Four pumps on a spraying drone draw 6 L/min of farm chemicals in total from one flow meter, and this tray, closed by a welded polypropylene lid that carries the spigots, shares it among them and must drain for flushing. Measured from the meter's port, the pumps' ports are at x ±84, y -39 and -94 mm; the lid's outline has corners at (±12, 13), (±97, -26) and (±97, -107), rounded to 11 mm, and a locating tongue 1.5 mm deep that starts 2.15 mm inside its edge. A cover's floor lies 22.8 mm below the lid's underside, with a 20 mm opening at (0, -92) for an M10 drain plug with an 8 mm shank; make 10,000 a year.

The tray has to weld to a polypropylene lid and resist farm chemicals, so it is polypropylene too. Four separate hoses would need eight joints that can leak on the suction side; one flat gallery replaces them with a single weld and the lid's five spigots.

It is injection moulded, 12 mm high with 2 mm walls and floor, which leaves 10 mm for the liquid. At the meter's port the gallery is about 70 mm wide, so 6 L/min moves at only 0.14 m/s. The walls stand just outside the lid's tongue. Four slim pillars rise to the lid's underside and keep it from bowing in under suction.

The drain boss is 17 mm across and hangs 6 mm below the floor, over the cover's opening. The plastic enters the mould there, and the sprue is drilled out for the M10 thread, which saves a gate mark elsewhere. With the floor, the thread is 8 mm long. That is short for polypropylene, so the plug must be tightened gently.

CAD program (build123d, mm):

```python
"""Manifold. A flat suction gallery with a plug to drain and flush it; its lid is welded on.

The meter's port is at x = 0, y = -186; z = 0 is the underside of the floor, and the lid lies on z = 12.
"""

import math
from build123d import *

X = Vector(1, 0, 0)
Z = Vector(0, 0, 1)
PUMP_Y = (-280, -225)
PUMP_HEAD_X = 84
PLATE_Y = sum(PUMP_Y) / 2
MANIFOLD_H = 12
MANIFOLD_WALL = 2
PLUG_AT = (0, -278)
PLUG_BOSS = 6
PLUG_THREAD = 10
METER_Y = -186


def tan(degrees):
    return math.tan(math.radians(degrees))


def facing(point, direction):
    return Location(Plane(point, z_dir=direction))


CUT = Mode.SUBTRACT
STANDING = (Align.CENTER, Align.CENTER, Align.MIN)


def at_z(z, x=0, y=0):
    return Plane((x, y, z), x_dir=X, z_dir=Z)


def outline(points, plane=Plane.XY, r=0):
    """A polygon; r rounds all corners, or lists a radius for each."""
    radii = r if isinstance(r, list) else [r] * len(points)
    with BuildSketch(plane, mode=Mode.PRIVATE) as sketch:
        with BuildLine():
            Polyline(*points, close=True)
        make_face()
        for point, radius in zip(points, radii):
            if radius:
                fillet(sketch.vertices().sort_by_distance((*point, 0))[0], radius)
    return sketch.sketch


def inset(points, by):
    """An anticlockwise polygon with every side moved inward."""
    moved = []
    for before, here, after in zip(points[-1:] + points[:-1], points, points[1:] + points[:1]):
        a, b = (Z.cross((Vector(q) - Vector(p)).normalized()) for p, q in ((before, here), (here, after)))
        moved.append(tuple(Vector(here) + (a + b) * (by / (1 + a.dot(b))))[:2])
    return moved


def both_sides(half):
    """The right half of a polygon, listed anticlockwise, with its mirror image."""
    return half + [(-x, y) for x, y in half[::-1]]


def boss(points, d, h, along=Z, taper=0, mode=Mode.ADD):
    """A round boss at each point, d across at its foot."""
    with Locations(*(facing(point, along) for point in points)):
        if taper:
            Cone(d / 2, d / 2 - h * tan(taper), h, align=STANDING, mode=mode)
        else:
            Cylinder(d / 2, h, align=STANDING, mode=mode)


def bore(points, d, depth, along=Z, taper=0):
    boss(points, d, depth, along, taper, CUT)


def through(places, d, length):
    """A hole along z of each place, to both sides of it."""
    with Locations(*places):
        Cylinder(d / 2, length, mode=CUT)


def manifold_plan(z, by):
    half = [(PUMP_HEAD_X + 13, PUMP_Y[0] - 13), (PUMP_HEAD_X + 13, PUMP_Y[1] + 13), (12, METER_Y + 13)]
    return outline(inset(both_sides(half), by), at_z(z), 11 - by)


moulded = False

with BuildPart() as piece:
    loft([manifold_plan(0, 0.3), manifold_plan(MANIFOLD_H, 0)], ruled=True)
    loft([manifold_plan(MANIFOLD_WALL, MANIFOLD_WALL + 0.25), manifold_plan(MANIFOLD_H, MANIFOLD_WALL)], ruled=True, mode=CUT)
    boss([(x, PLATE_Y, MANIFOLD_WALL) for x in (-60, -20, 20, 60)], 3.5, MANIFOLD_H - MANIFOLD_WALL, taper=1)
    boss([(*PLUG_AT, 0)], 17, PLUG_BOSS, -Z, 1)
    if moulded:
        bore([(*PLUG_AT, MANIFOLD_WALL)], 8.3, PLUG_BOSS, -Z, 1)
    else:
        through([Pos(*PLUG_AT, 0)], PLUG_THREAD, 2 * PLUG_BOSS)

result = piece.part
```
